An access slot for a hexagon key, 19 x 4 mm with round ends and 14.5 mm deep, opens in the flat side of an aluminium housing and must be closed against dust, yet be opened by hand for service. Measured from the slot's centre, the housing's edge lies 3.5 mm above, and two M6 lock nuts, 10 mm across flats, have their centres 8.5 mm below and 9.5 mm to either side; they must turn freely. No pressure acts on it, the place is dusty and up to 60 °C warm, and 4,000 a year are wanted.

The slot is opened rarely and without tools, so a push-in plug of nitrile holds by its own grip. It needs no screw.

The plug is 19.4 x 4.4 mm, 0.2 mm larger than the slot on every side, and 3 mm long with a 0.4 mm chamfer to start it. A solid plug would be stiff to push in. This one is hollow behind the plate, with 1.4 mm walls that can give.

The plate, 21 x 5 x 1.2 mm, covers the slot's rim by 1 mm at the ends and 0.5 above and below. A nut's corner comes up to 2.73 mm below the slot's centre, and the plate ends at 2.5. Its rounded corners clear the nuts by 0.29 mm, while a rubber moulding of this size commonly varies by about 0.25 mm either way, or 0.13 at each edge. A plate 5.4 mm high would cover more of the rim but clear the nuts by only 0.09 mm, so a nut could rub on it. It is compression moulded and parted at the underside of the plate.

The model, in build123d:

```python
"""Rubber cap."""

from build123d import *

KEY_SLOT_L = 19
KEY_SLOT_W = 4
CAP_W, CAP_H, CAP_T, CAP_R = 21, 5, 1.2, 2  # the height keeps clear of the lock nuts
CAP_PLUG_L, CAP_GRIP, CAP_WALL = 3, 0.2, 1.4

length, width = KEY_SLOT_L + 2 * CAP_GRIP, KEY_SLOT_W + 2 * CAP_GRIP
with BuildPart() as cap:
    with BuildSketch():
        RectangleRounded(CAP_W, CAP_H, CAP_R)
    extrude(amount=CAP_T)
    fillet(cap.edges().group_by(Axis.Z)[-1], 0.4)
    with BuildSketch():
        SlotOverall(length, width)
    extrude(amount=-CAP_PLUG_L)
    chamfer(cap.edges().group_by(Axis.Z)[0], 0.4)
    with BuildSketch():
        SlotOverall(length - 2 * CAP_WALL, width - 2 * CAP_WALL)
    extrude(amount=-CAP_PLUG_L, mode=Mode.SUBTRACT)

result = cap.part
```
